We need the pelvis of a running humanoid robot. It holds both hip roll drives and ties them to the waist. The datum is midway between the drive axes, x forward, z up.

- Drive axes: along x at y = ±114. Each drive is a drum 100 mm across and 100 long, its front face at x = −84, with a 75 mm pilot and six M5 threads on an 88 mm circle.
- Hip brackets turn from x = −73 forward.
- Waist beam: bears at x = −74 within y = ±38. M8 threads at y = ±27, z = −12 and 36; 5 mm dowels at y = ±27, z = 12.
- Behind the beam, an inertial unit needs two M3 threads, 38 mm apart in height.
- Cable saddles need M3 threads above and outside each drum.

A landing puts 1.55 kN on one hip at x = 0, with up to 300 N m about that drive's axis and, from the hip pitch drive, up to 300 N m about y. Dry outdoor use. 100 a year.

The load path runs from two drums to a beam between them, so one stiff piece is better than a bolted frame. It is milled from a block of 7075-T6.

Each drum slides into a sleeve 62 mm deep with a 100.6 mm bore. The sleeve is eight-sided, 110 mm across flats, which leaves walls of 4.7 mm and flat seats for the cable saddles. In front of the drum stands a 10 mm plate with the pilot bore and six sunk M5 holes. At 300 N m each screw takes 300 / 0.044 / 6 = 1.1 kN by friction.

Between the sleeves the piece is 80 mm high. A pocket from behind leaves a 12 mm wall with a rib along its top and bottom. Beside the beam the wall alone sees (300 + 1.55 × 76) N m over 12 × 80² / 6 mm³, or 33 MPa in bending. The load stands 80 mm ahead of the wall, and its twist and the pitch drive's add (1,550 × 80 + 300,000) / (0.30 × 80 × 12²) = 123 MPa in shear. Even at one point the two would make 215 MPa, and a block this thick yields at about 400. Flutes 1 mm deep mark the outer flats and leave 3.7 mm of wall there.

The part in FreeCAD (millimetres):

```python
"""Pelvis."""

import math
import FreeCAD as App
import Part
from FreeCAD import Vector

HIP_Y = 114  # hip centre from the middle
LEFT, RIGHT = 1, -1
SIDES = (LEFT, RIGHT)
LEAD_IN = 0.5
PRESS = 0.02
LONG = dict(diameter=100, plate=10, pilot=75, mount_circle=88, mount_screw=5, dowel=5)
PELVIS_X, PELVIS_FLATS = (-146, -74), 110  # rear and front face; across the eight-sided sleeves
SLEEVE_FLUTES, FLUTE = [-136 + 8 * k for k in range(5)], (5, 34, 1)  # along x; width, height, depth
BEAM_SCREWS = [(y, z) for y in (-27, 27) for z in (-12, 36)]
IMU_Z = 12
IMU = (30, 24, 14)
BEAM_DOWELS = [(-27, 12), (27, 12)]
X = Vector(1, 0, 0)
CLEARANCE = {5: 5.5, 8: 9}
COUNTERBORE = {5: 9.5}
FAR = 600


def polar(radius, degrees):
    return radius * math.cos(math.radians(degrees)), radius * math.sin(math.radians(degrees))


def bolt_circle(diameter, count=6, start=30):
    return [polar(diameter / 2, start + 360 * k / count) for k in range(count)]


def outline(corners):
    """A polygon through (y, z, corner radius)."""
    points, stations = [Vector(0, c[0], c[1]) for c in corners], []
    for k, (corner, p) in enumerate(zip(corners, points)):
        radius = corner[2]
        back = (points[k - 1] - p).normalize()
        on = (points[(k + 1) % len(points)] - p).normalize()
        half = back.getAngle(on) / 2
        reach = radius / math.tan(half)
        middle = (back + on).normalize() * (radius / math.sin(half) - radius)
        stations.append((p + back * reach, p + middle, p + on * reach))
    edges = []
    for here, after in zip(stations, stations[1:] + stations[:1]):
        edges.append(Part.Arc(*here).toShape())
        edges.append(Part.LineSegment(here[2], after[0]).toShape())
    return Part.Face(Part.Wire(edges))


def box(u0, u1, v0, v1, radius):
    return outline([(u0, v0, radius), (u1, v0, radius), (u1, v1, radius), (u0, v1, radius)])


def pad(face, start, end):
    """Extrudes a face along x."""
    return face.translated(Vector(start, 0, 0)).extrude(Vector(end - start, 0, 0))


def holes(diameter, spots, start=-FAR, end=FAR):
    """Cylinders along x at (y, z)."""
    return [Part.makeCylinder(diameter / 2, end - start, Vector(start, y, z), X) for y, z in spots]


def drive_seat(d, x, y):
    """In a link: the pilot bore and sunk screws for a drive's housing."""
    screws = [(y + v, u) for u, v in bolt_circle(d["mount_circle"])]
    size = d["mount_screw"]
    seat = x + d["plate"] - size - 0.2
    tools = holes(d["pilot"], [(y, 0)], x, x + d["plate"])
    tools.append(Part.makeCone(d["pilot"] / 2 + LEAD_IN, d["pilot"] / 2, LEAD_IN, Vector(x, y, 0), X))
    # Counterbored holes for cap screws.
    tools += holes(COUNTERBORE[size], screws, seat, x + d["plate"])
    tools += holes(CLEARANCE[size], screws, x, seat)
    return tools


def flute(x, side):
    """A slot with round ends in the outer flat of a sleeve."""
    width, height, depth = FLUTE
    y = side * (HIP_Y + PELVIS_FLATS / 2 - depth)
    r, h = width / 2, (height - width) / 2
    a, b, c, d = Vector(x - r, y, -h), Vector(x + r, y, -h), Vector(x + r, y, h), Vector(x - r, y, h)
    wire = Part.Wire([
        Part.Arc(a, Vector(x, y, -h - r), b).toShape(),
        Part.LineSegment(b, c).toShape(),
        Part.Arc(c, Vector(x, y, h + r), d).toShape(),
        Part.LineSegment(d, a).toShape(),
    ])
    return Part.Face(wire).extrude(Vector(0, side * 10, 0))


rear, front = PELVIS_X
flat = PELVIS_FLATS / 2
corner, low, high = flat * math.tan(math.radians(22.5)), -30, 50
outer = [(HIP_Y - corner, -flat, 4), (HIP_Y + corner, -flat, 4), (HIP_Y + flat, -corner, 4), (HIP_Y + flat, corner, 4), (HIP_Y + corner, flat, 4), (HIP_Y - corner, flat, 4)]
half = [(HIP_Y - corner - flat - low, low, 12), *outer, (HIP_Y - corner - flat + high, high, 12)]
sleeve = [*outer, (HIP_Y - flat, corner, 4), (HIP_Y - flat, -corner, 4)]

part = pad(outline([*half, *[(-y, z, r) for y, z, r in reversed(half)]]), front - 30, front)
for side in SIDES:
    part = part.fuse(pad(outline([(side * y, z, r) for y, z, r in sleeve]), rear, front - 30))
part = part.removeSplitter()

tools = []
for side in SIDES:
    seat_x = front - LONG["plate"]
    tools += holes(LONG["diameter"] + 0.6, [(side * HIP_Y, 0)], -FAR, seat_x)
    tools += drive_seat(LONG, seat_x, side * HIP_Y)
    tools += [flute(x, side) for x in SLEEVE_FLUTES]
tools.append(pad(box(-52, 52, low + 7, high - 5, 9), rear, front - 12))
tools += holes(CLEARANCE[8], BEAM_SCREWS)
tools += holes(LONG["dowel"] + PRESS, BEAM_DOWELS)
tools += holes(3, [(0, IMU_Z + z) for z in (-IMU[0] / 2 - 4, IMU[0] / 2 + 4)])
for side in SIDES:
    # sleeve top
    tools.append(Part.makeCylinder(1.5, 8, Vector(-120, side * (HIP_Y - 12), flat), Vector(0, 0, -1)))
    # sleeve side
    y, z = polar(flat, 45)
    tools.append(Part.makeCylinder(1.5, 8, Vector(-112, side * (HIP_Y + y), z), Vector(0, -side, -1)))
for tool in tools:
    part = part.cut(tool)

result = part.removeSplitter()
Part.show(result)
```
